A coupled planetary gearbox needs a toothed ring that turns with its output carrier at 375 rpm and also holds the carrier's rear bearing in preload. From the carrier's rear end, the 70 mm bearing seat projects 2 mm past the bearing's inner ring, on which a 0.5 mm shim lies; behind that end, three planets (27 teeth, module 0.7, right-handed 6° helix, 11 mm wide) run with their middle at 12 mm and their centres on a 15.84 mm radius, in a 48 mm carrier whose front face is at 0.5 mm. The output carrier has eight M4 threads, 45° apart, and two pressed 4 mm dowels, opposite each other and each midway between two threads, on a 62 mm circle, the housing leaves 80 mm across and a wall at 23.5 mm, the planets push the ring round with 46 N m at peak, and 2,000 are made a year.

One ring does two jobs here: its teeth take the 46 N m, and its front lip presses the shim against the bearing.

- **Centring:** a 1.5 mm deep pilot fits the carrier's bearing seat with about 0.015 mm of play. The dowel holes are 4.05 mm, so the dowels clock the ring but cannot pull it off centre.
- **Holding:** eight screws at 4 kN, with a friction of 0.095 on a 31 mm radius, hold about 95 N m, twice the load.
- **Teeth:** there are 72, right-handed and 12 mm wide. Their tips are shortened to 0.8 of the module, which leaves a 49.6 mm opening that passes over the 48 mm carrier.
- **Outside:** 76 mm turns freely in the 80 mm housing.

It is turned from tempered 42CrMo4 tube, and the teeth are shaped on the lathe. The steel stays tempered, as a quench would distort teeth that are not ground afterwards.

The part in FreeCAD (millimetres):

```python
"""Input ring, drawn about z with its front toward +z. The output carrier's rear end lies at z = -34."""

import math
import FreeCAD as App
import Part
from FreeCAD import Vector

EDGE = 0.3
LEAD = 0.5
PILOT_PLAY = 0.015
SEAT_FIT = 0.02
CLEAR = {2.5: 2.9, 3: 3.4, 4: 4.5, 5: 5.5}
HELIX, PRESSURE_ANGLE = 6, 20  # degrees; the ring and its planets are right-handed
ADDENDUM, RING_ADDENDUM, DEDENDUM = 1, 0.8, 1.25  # in modules
THINNING = 0.004
IN_MODULE = 0.7
IN_RING = 72
IN_Z = -46
IN_WIDTH = 11
OVERHANG = 0.5  # suns and rings are so much wider on each side


def pitch_d(module, teeth):
    return module * teeth / math.cos(math.radians(HELIX))


def helix_lead(module, teeth):
    return math.pi * pitch_d(module, teeth) / math.tan(math.radians(HELIX))


IN_FRONT, IN_REAR = IN_Z + IN_WIDTH / 2 + OVERHANG, IN_Z - IN_WIDTH / 2 - OVERHANG
IN_RING_TIP = pitch_d(IN_MODULE, IN_RING) - 2 * RING_ADDENDUM * IN_MODULE
REAR_BEARING, REAR_BEARING_Z = (70, 90, 10), -32  # 71814
CARRIER_END = -34
RING_PCD = 62
RING_SCREWS = 8
RING_ANGLE = 22.5
RING_DOWEL_HOLE = 4.05
RING_DOWEL_ANGLES = (45, 225)
REAR_JOURNAL = REAR_BEARING[0] + SEAT_FIT
INPUT_RING_D = 76
INPUT_RING_ROOM = 55
SHIM_T = 0.5
RING_PILOT_D = REAR_JOURNAL + PILOT_PLAY
INPUT_RING = [
    (INPUT_RING_D, REAR_BEARING_Z - SHIM_T, EDGE), (INPUT_RING_D, IN_REAR, LEAD),
    (IN_RING_TIP, IN_REAR, EDGE), (IN_RING_TIP, IN_FRONT, LEAD), (INPUT_RING_ROOM, IN_FRONT), (INPUT_RING_ROOM, CARRIER_END),
    (RING_PILOT_D, CARRIER_END), (RING_PILOT_D, REAR_BEARING_Z - SHIM_T, EDGE)]


def corners(outline):
    """The points of an outline of (diameter, z, chamfer) with its corners cut."""
    loop = [Vector(point[0] / 2, 0, point[1]) for point in outline]
    points = []
    for k, point in enumerate(outline):
        here = loop[k]
        if len(point) < 3:
            points.append(here)
            continue
        for other in (loop[k - 1], loop[(k + 1) % len(loop)]):
            points.append(here + (other - here).normalize() * point[2])
    return points


def section(outline):
    """The half section of a turned piece."""
    points = corners(outline)
    return Part.Face(Part.makePolygon(points + points[:1]))


def polar(radius, angle):
    return radius * math.cos(math.radians(angle)), radius * math.sin(math.radians(angle))


def spaced(count, first=0):
    return [first + 360 * k / count for k in range(count)]


def bolt_circle(pcd, angles):
    return [polar(pcd / 2, angle) for angle in angles]


def holes(z, points, d, depth, chamfer_size=EDGE):
    """Holes into a rear face at z, at points (x, y) of the piece."""
    tools = []
    for x, y in points:
        mouth = Vector(x, y, z)
        hole = Part.makeCylinder(d / 2, depth, mouth)
        chamfer = Part.makeCone(d / 2 + chamfer_size, d / 2, chamfer_size, mouth)
        tools.append(hole.fuse(chamfer))
    return tools


def tooth_half_angle(module, teeth, radius, thinning):
    """Half of the angle that an involute tooth spans at a radius."""
    pitch_r = pitch_d(module, teeth) / 2
    angle = math.atan(math.tan(math.radians(PRESSURE_ANGLE)) / math.cos(math.radians(HELIX)))
    there = math.acos(min(pitch_r * math.cos(angle) / radius, 1))
    return math.degrees(math.pi / teeth / 2 - thinning / pitch_r / 2 + math.tan(angle) - angle - math.tan(there) + there)


def spline(points):
    curve = Part.BSplineCurve()
    curve.interpolate(points)
    return curve.toShape()


def tooth_gaps(module, teeth, middle, width, thinning=THINNING):
    """One helical gap, patterned round. At its middle a ring has a gap on +x."""
    pitch_r = pitch_d(module, teeth) / 2
    floor, mouth = pitch_r + DEDENDUM * module, pitch_r - (ADDENDUM + 0.2) * module
    steps = 3
    radii = [floor + (mouth - floor) * k / steps for k in range(steps + 1)]
    flank = [(r, tooth_half_angle(module, teeth, r, -thinning)) for r in radii]
    sections = []
    for part in (-0.5, 0, 0.5):
        rise = (width + 0.5) * part
        centre = 360 * rise / helix_lead(module, teeth)
        left, right = ([Vector(*polar(r, centre + side * half), middle + rise) for r, half in flank] for side in (1, -1))
        sections.append(Part.Wire([
            spline(left),
            Part.LineSegment(left[-1], right[-1]).toShape(),
            spline(right[::-1]),
            Part.LineSegment(right[0], left[0]).toShape()]))
    gap = Part.makeLoft(sections, True, False)
    return [gap.rotated(Vector(0, 0, 0), Vector(0, 0, 1), angle) for angle in spaced(teeth)]


RING_POINTS = bolt_circle(RING_PCD, spaced(RING_SCREWS, RING_ANGLE))
RING_DOWEL_POINTS = bolt_circle(RING_PCD, RING_DOWEL_ANGLES)

ring = section(INPUT_RING).revolve(Vector(0, 0, 0), Vector(0, 0, 1), 360)
ring = ring.cut(holes(IN_REAR, RING_POINTS, CLEAR[4], CARRIER_END - IN_REAR))
ring = ring.cut(holes(IN_REAR, RING_DOWEL_POINTS, RING_DOWEL_HOLE, CARRIER_END - IN_REAR))
ring = ring.cut(tooth_gaps(IN_MODULE, IN_RING, IN_Z, IN_FRONT - IN_REAR))

result = ring
Part.show(result)
```
